The free-running wheel of a small robot's track overhangs the frame on this axle.

- Datum: the side plate's outer face. Distances are outward (+) or inward (−).
- Bearings: two plastic bores of 4.2 mm, from +0.8 to −4 mm and from −16 to −20.8 mm.
- Wheel hub: from +7 to +23.5 mm, with a D-bore for a 4 mm shaft, 3.5 mm across the flat. A set screw bears on the flat, and the hub needs a stop on its inner side.
- Sleeve: loose on the axle from +1 to +7 mm, nylon, 7 mm outside with a 4.2 mm bore. It keeps hub and axle from sliding inward.
- Inner end: a 0.8 mm washer and a 5 mm long collar with an M3 set screw, just inside the second bearing.
- Free space inward to −50 mm.
- Load: 12 N at +19 mm, turning at 60 rpm.
- Indoors, unlubricated; 10,000 a year.

The bearings and hub call for a plain 4 mm axle, so bright rod can keep its drawn surface and only the ends and flats need work.

Bending is greatest at the mouth of the outer bearing: 12 N × 18.2 mm = 218 N mm, over 6.3 mm³, or 35 MPa. Any steel would carry that. Stainless 303 cuts easily and needs no plating, which would alter the fit.

It is 55 mm long, from +24 to −31 mm. The outer flat is 17 mm long and ends at +7 mm, so its shoulder is the hub's stop. The inner flat is 9 mm long and ends at −22 mm, just short of the bearing, which therefore runs on full round stock. It also keeps the collar's screw from raising a burr that would jam in the bore when the shaft is drawn out.

Both flats face the same way. The ends are faced and chamfered 0.3 mm in a collet.

The model, in OpenSCAD:

```openscad
// Idler shaft. The hub's end is at z = 0; the flats for hub and collar face -x.

$fn = 96;
eps = 0.01;

lead_in = 0.3;
shaft_d = 4;
shaft_l = 55;
flat_across = 3.5;
flat_l = 17;  // the hub stops on the end of its flat
collar_flat_l = 9;
flat_x = shaft_d / 2 - flat_across;

module chamfered_rod(d, l, c) {
    rotate_extrude()
        polygon([
            [0, -l],
            [d / 2 - c, -l],
            [d / 2, -l + c],
            [d / 2, -c],
            [d / 2 - c, 0],
            [0, 0]
        ]);
}

// Removes everything beyond the flat between two heights
module flat_cut(bottom, top) {
    translate([flat_x - shaft_d, -shaft_d / 2, bottom])
        cube([shaft_d, shaft_d, top - bottom]);
}

difference() {
    chamfered_rod(shaft_d, shaft_l, lead_in);
    flat_cut(-flat_l, eps);
    flat_cut(-shaft_l - eps, collar_flat_l - shaft_l);
}
```
